Grippers bolt to this piece at the end of a robot arm. Datum is its rear seat, on a ring 75 mm outside and 54 mm inside. Six M3 screws come through the ring on a 64 mm circle at 54, 90, 126, 234, 270 and 306°, and reach 4.8 mm in. Eight more M3 screw ends on a 62 mm circle, at 36, 72, 108 and 144° and opposite these, may stand slightly proud of the ring.

The front face is at 24.3 mm and follows ISO 9409-1-50-4-M6, with its pin hole at 0°.

A round circuit board, 48 mm across and 1.6 mm thick, goes inside on two M2.5 screws, 41 mm apart at 90 and 270°. It needs 9 mm behind it for parts. Its front carries live tracks, except on the outer 2 mm and round the screws. An M8 × 0.5 panel connector points out sideways at 0°. Wrist torque peaks at 37 N m. Keep it within 80 mm across. 3,000 a year, splashes included.

Between a standard face and a fixed rear seat there are 24.3 mm, and the board has to fit in them. I turn the flange from 6061-T6 bar, 75 mm across, then mill, drill, tumble and anodise it.

A rear pocket, 50 mm wide and 12 mm deep, takes the board. Its ceiling is hollowed by another 1.5 mm, except under the board's 2 mm rim and at a land round each screw, so no live track touches metal. Above the hollow, 4.3 mm remain to the floor of the 31.5 mm recess. The M6 threads are 8 mm deep and end above the pocket.

The connector sits at 7.5 mm height in a 12 mm wall, on a spot-faced seat. A 53.96 mm spigot centres the flange in the ring. Six M3 threads hold it; 37 N m of twist puts 37 / (6 × 0.032) = 193 N on each. Shallow 3.4 mm holes clear the eight other screw ends.

The part in FreeCAD (millimetres):

```python
"""Tool flange."""

import FreeCAD as App
import Part
from FreeCAD import Vector
from math import cos, hypot, radians, sin, sqrt

TOOL_OFFSET = 82.3
PITCH = {2: 0.4, 2.5: 0.45, 3: 0.5, 4: 0.7, 6: 1}
CLEAR = {2: 2.2, 2.5: 2.7, 3: 3.4, 4: 4.5}
SLIP = 0.04
LEAD_IN = 0.4

SMALL_R, SMALL_OUT, SMALL_PORT_R = 37.5, 51.5, 27
SMALL_COUPLINGS, SMALL_COUPLING_R = 8, 31
SMALL_COUPLING_ANGLES = [360 / (SMALL_COUPLINGS + 2) * k + side for side in (0, 180) for k in range(1, SMALL_COUPLINGS // 2 + 1)]
TOOL_RING = 6.5
TOOL_LONG = TOOL_OFFSET - SMALL_OUT - TOOL_RING
TOOL_BOSS_R, TOOL_BOSS, TOOL_RECESS_R, TOOL_BOLT_R, TOOL_THREAD, TOOL_PIN, TOOL_EDGE = 31.5, 6.5, 15.75, 25, 8, 6, 2.5
SOCKET_AT, SOCKET_FACE, SOCKET_THREAD, SOCKET_PITCH, SOCKET_DEEP, SOCKET_SPOT = 7.5, 37, 8, 0.5, 7, 12
TOOL_ROOM_R, TOOL_ROOM, TOOL_RELIEF, TOOL_SPIGOT = 25, 12, 1.5, 1.5
TOOL_SCREW_R = 32
TOOL_SCREW_ANGLES = (54, 90, 126, 234, 270, 306)
TOOL_SCREW_DEEP = 6
TOOL_BOARD_SCREW_R = 20.5
TOOL_BOARD_THREAD = 5.2
TOOL_LEDGE_R, TOOL_LAND_R, TOOL_LAND_BLEND = 22, 3, 3.5
UP = Vector(0, 0, 1)
DOWN = Vector(0, 0, -1)


def around(r, angles, z=0):
    return [Vector(r * cos(radians(a)), r * sin(radians(a)), z) for a in angles]


def evenly(count):
    return [360 / count * (k + 0.5) for k in range(count)]


def pair(apart, z=0):
    return [Vector(0, way * apart / 2, z) for way in (-1, 1)]


def broken(corners):
    """A half section (r, z); a third number breaks that corner."""
    points = []
    for k, (r, z, *edge) in enumerate(corners):
        for other in (corners[k - 1], corners[(k + 1) % len(corners)]) if edge else ():
            x, y = other[0] - r, other[1] - z
            step = edge[0] / hypot(x, y)
            points.append(Vector(r + x * step, 0, z + y * step))
        if not edge:
            points.append(Vector(r, 0, z))
    return points


def half_section(corners):
    points = broken(corners)
    return Part.Face(Part.makePolygon(points + [points[0]]))


def drill_depth(depth, pitch):
    return depth + 1.5 * pitch + 0.1


def tapped(d, depth, at, way):
    pitch = PITCH[d]
    return [Part.makeCylinder(d / 2, depth, at, way),
            Part.makeCylinder((d - pitch) / 2, drill_depth(depth, pitch), at, way)]


def tool_flange_section():
    spigot_r, body = SMALL_PORT_R - SLIP / 2, TOOL_LONG - TOOL_BOSS
    return [(0, TOOL_ROOM), (TOOL_ROOM_R, TOOL_ROOM), (TOOL_ROOM_R, -TOOL_SPIGOT), (spigot_r, -TOOL_SPIGOT, LEAD_IN), (spigot_r, 0),
            (SMALL_R, 0, 0.3), (SMALL_R, body, TOOL_EDGE), (TOOL_BOSS_R, body), (TOOL_BOSS_R, TOOL_LONG, 0.5), (TOOL_RECESS_R, TOOL_LONG, 0.5), (TOOL_RECESS_R, body), (0, body)]


def tool_board_relief():
    """The tool board rests on its bare rim and on a land round each screw; its vias and underside tracks lie over this hollow."""
    # centre of the blend between the ledge and a land
    inner, outer = TOOL_LEDGE_R - TOOL_LAND_BLEND, TOOL_LAND_R + TOOL_LAND_BLEND
    y = (inner**2 + TOOL_BOARD_SCREW_R**2 - outer**2) / (2 * TOOL_BOARD_SCREW_R)
    x = sqrt(inner**2 - y**2)
    blend, land = Vector(x, y, 0), Vector(0, TOOL_BOARD_SCREW_R, 0)

    on_ledge = blend * (TOOL_LEDGE_R / inner)
    on_land = land + (blend - land) * (TOOL_LAND_R / outer)
    way = on_ledge + on_land - blend * 2
    middle = blend + way * (TOOL_LAND_BLEND / way.Length)

    def at(p, side_x, side_y):
        return Vector(side_x * p.x, side_y * p.y, TOOL_ROOM)

    arcs = []
    for side in (1, -1):
        arcs.append(Part.Arc(at(on_ledge, side, -side), Vector(side * TOOL_LEDGE_R, 0, TOOL_ROOM), at(on_ledge, side, side)))
        arcs.append(Part.Arc(at(on_ledge, side, side), at(middle, side, side), at(on_land, side, side)))
        arcs.append(Part.Arc(at(on_land, side, side), Vector(0, side * (TOOL_BOARD_SCREW_R - TOOL_LAND_R), TOOL_ROOM), at(on_land, -side, side)))
        arcs.append(Part.Arc(at(on_land, -side, side), at(middle, -side, side), at(on_ledge, -side, side)))
    return Part.Face(Part.Wire([arc.toShape() for arc in arcs]))


flange = half_section(tool_flange_section()).revolve(Vector(0, 0, 0), UP, 360)
flange = flange.cut(tool_board_relief().extrude(UP * TOOL_RELIEF))

holes = []
for p in around(TOOL_BOLT_R, evenly(4), TOOL_LONG):
    holes += tapped(6, TOOL_THREAD, p, DOWN)
holes.append(Part.makeCylinder(TOOL_PIN / 2, TOOL_BOSS, Vector(TOOL_BOLT_R, 0, TOOL_LONG), DOWN))
for p in around(TOOL_SCREW_R, TOOL_SCREW_ANGLES):
    holes += tapped(3, TOOL_SCREW_DEEP, p, UP)
for p in around(SMALL_COUPLING_R, SMALL_COUPLING_ANGLES):  # clears the tips of the coupling screws
    holes.append(Part.makeCylinder(CLEAR[3] / 2, TOOL_RELIEF, p, UP))
for p in pair(2 * TOOL_BOARD_SCREW_R, TOOL_ROOM):
    holes += tapped(2.5, TOOL_BOARD_THREAD, p, UP)

socket, inward = Vector(SOCKET_FACE, 0, SOCKET_AT), Vector(-1, 0, 0)
holes.append(Part.makeCylinder(SOCKET_SPOT / 2, 2, socket, Vector(1, 0, 0)))
holes.append(Part.makeCylinder(SOCKET_THREAD / 2, SOCKET_DEEP, socket, inward))
holes.append(Part.makeCylinder((SOCKET_THREAD - SOCKET_PITCH) / 2, SOCKET_FACE - TOOL_ROOM_R + 1, socket, inward))

for hole in holes:
    flange = flange.cut(hole)

result = flange.removeSplitter()
Part.show(result)
```
